- One of two parallel side plates that form the shank of a small walking robot, between knee and ankle. Twelve a year; all four in a robot should be the same piece.
- Datum: the knee axis, with x down the shank and y to the rear. The ankle axis is at x = 92.
- At each axis it takes either a servo horn (22 across, 7.95 pilot, four M2 on a 16 circle, at 0 and 90 degrees) or a pressed-in bearing of 8 mm outside diameter.
- A cross bar meets it at x = 50: two M2 screws at y = ±2.5 and two 2.5 dowels at y = ±7.5.
- With the knee folded 130 degrees, the thigh's corner comes to x = 17.3, y = 5.8, on an arc about the knee.
- Up to three 3 mm leads, two of them side by side, are tied to it near x = 65.
- One plate can carry the full 4.7 N m of a stalled servo.

Nothing here needs a bend, so the plate is a flat laser cut in 2 mm 5052 with round ends of 11.5 radius. Both axes get the same reamed 7.99 seat, which grips a bearing and slips over a horn's pilot, and both get the horn's four holes. That makes one piece do for inside and outside, left and right. Seats and holes come from one jig; the pin holes are reamed together with the cross bar.

The folded thigh would hit a straight edge, so I cut a scallop of 10 mm radius centred at x = 18, y = 15. It clears the corner by about 0.8 mm and leaves 16.5 mm of plate. Stall then gives 4700 / (2 × 16.5² / 6) = 52 MPa, against a yield of 193.

A 20 × 9 slot at x = 66 saves weight, and leaves a 7 mm rail along the edge for the cable tie. A 7 mm hole at x = 33 lightens it further.

The model, in build123d:

```python
"""Shank plate."""

from build123d import *

SHEET = 2
CLEAR = {2: 2.2, 2.5: 2.9, 3: 3.4}  # clearance drills, ISO 273
PIN_D = 2.5  # dowel pins ISO 2338
PIN_SLIP = PIN_D + 0.02
HORN_CIRCLE = 16
HORN_SPOTS = [(HORN_CIRCLE / 2 * u, HORN_CIRCLE / 2 * v) for u, v in ((1, 0), (0, 1), (-1, 0), (0, -1))]
IDLER_D = 8
IDLER_SEAT = IDLER_D - 0.01  # reamed N7: a press fit for the bearing, a slip fit for the horn's pilot
LEAD_IN = 0.3
SHANK = 92
NOSE = 11.5
BAR_AT = 50
BAR_ROW = 2.5
BAR_PIN_ROW = 7.5
BAR_SPOTS, BAR_PINS = ([(BAR_AT, y) for y in (-row, row)] for row in (BAR_ROW, BAR_PIN_ROW))
SHANK_SLOT_AT, SHANK_SLOT, SHANK_HOLE_AT, SHANK_HOLE = (66, 0), (20, 9), (33, -1), 7  # lightening
SHANK_RELIEF = (18, 15, 10)  # centre and radius of the scallop that lets the knee fold
Z = Vector(0, 0, 1)
HANGING = (Align.CENTER, Align.CENTER, Align.MAX)
CUT = Mode.SUBTRACT


def on(points, out):
    """Places on a face that looks toward out."""
    return [Plane(point, z_dir=out).location for point in points]


def level(spots, z):
    return [(x, y, z) for x, y in spots]


def holes(points, out, d, depth=SHEET):
    with Locations(*on(points, out)):
        Cylinder(d / 2, depth, align=HANGING, mode=CUT)


def lead_in(points, out, d):
    with Locations(*on(points, out)):
        Cone(d / 2, d / 2 + LEAD_IN, LEAD_IN, align=HANGING, mode=CUT)


with BuildPart() as part:
    with BuildSketch():
        with Locations((SHANK / 2, 0)):
            SlotCenterToCenter(SHANK, 2 * NOSE)
        with Locations(SHANK_RELIEF[:2]):
            Circle(SHANK_RELIEF[2], mode=CUT)
        with Locations(SHANK_SLOT_AT):
            SlotOverall(*SHANK_SLOT, mode=CUT)
        with Locations(SHANK_HOLE_AT):
            Circle(SHANK_HOLE / 2, mode=CUT)
    extrude(amount=SHEET)
    for x in (0, SHANK):
        holes([(x, 0, SHEET)], Z, IDLER_SEAT)
        lead_in([(x, 0, SHEET)], Z, IDLER_SEAT)
        lead_in([(x, 0, 0)], -Z, IDLER_SEAT)
        holes([(x + u, v, SHEET) for u, v in HORN_SPOTS], Z, CLEAR[2])
    holes(level(BAR_SPOTS, SHEET), Z, CLEAR[2])
    holes(level(BAR_PINS, SHEET), Z, PIN_SLIP)

result = part.part
```
